A small fixed camera looks out of the nose of our underwater vehicle. Please design what holds it down.

Datum is the camera's axis, which lies level. The body is a stainless cylinder of 54 mm, plain for 62 mm of its length. It rests in a 54 mm wide bed cut into a 25 mm polypropylene deck. The deck's top face is 10 mm below the axis and the bed's floor 27 mm below it. You may fix to the deck beside the bed.

Foam closes over everything. Its pocket is 96 mm wide and rises 48 mm above the deck.

The camera weighs about 1 kg and sees 3 g on recovery, so 30 N. It must come out for service from above, once the foam is off. Sea water all round; 12 a year.

The deck already carries the body from below, so one bridge over the top is enough. It is routed from 15 mm acetal sheet, which is stiff, hardly swells in water and does not scratch the housing.

The arch has the body's own 27 mm radius and runs straight down at the sides, so the clamp drops on from above. Its feet stop 1 mm over the deck: the screws pull on the camera, not on the deck. The crown is 7 mm thick, far more than 30 N asks.

Two M6 cap screws stand 37 mm either side of the axis. Their heads sink 20 mm into counterbores, so nothing stands up into the foam, and an M6 × 45 still gets 21 mm of thread in the soft deck. The whole is 92 mm wide and ends 44 mm above the deck, inside the pocket.

The model, in CadQuery:

```python
"""Nose clamp. The origin lies on the camera's axis, which runs along z; the clamp's top looks along y, here named AFT."""

import cadquery as cq

AFT = (0, 1, 0)
SIDES = (-1, 1)
CLEAR = {2: 2.4, 3: 3.4, 4: 4.5, 5: 5.5, 6: 6.6, 8: 9, 10: 11}
PLATE = 25
DECK_Z = 535
FLOAT_Z = DECK_Z + PLATE
NOSE_AT = (0, 8, 570)
NOSE_BODY_D = 54
NOSE_CLAMP_X = 37
LAMP_CLAMP_T = 15

r, foot = NOSE_BODY_D / 2, FLOAT_Z + 1 - NOSE_AT[2]
clamp = (
    cq.Workplane("XY")
    .moveTo(-NOSE_CLAMP_X - 9, foot)
    .lineTo(-r, foot)
    .lineTo(-r, 0)
    .threePointArc((0, r), (r, 0))
    .lineTo(r, foot)
    .lineTo(NOSE_CLAMP_X + 9, foot)
    .lineTo(NOSE_CLAMP_X + 9, r + 7)
    .lineTo(-NOSE_CLAMP_X - 9, r + 7)
    .close()
    .extrude(LAMP_CLAMP_T / 2, both=True)
)
clamp = (
    clamp.copyWorkplane(cq.Workplane(cq.Plane(origin=(0, r + 7, 0), xDir=(1, 0, 0), normal=AFT)))
    .pushPoints([(s * NOSE_CLAMP_X, 0) for s in SIDES])
    .cboreHole(CLEAR[6], 13, 20, 2 * r)
)

result = clamp
```
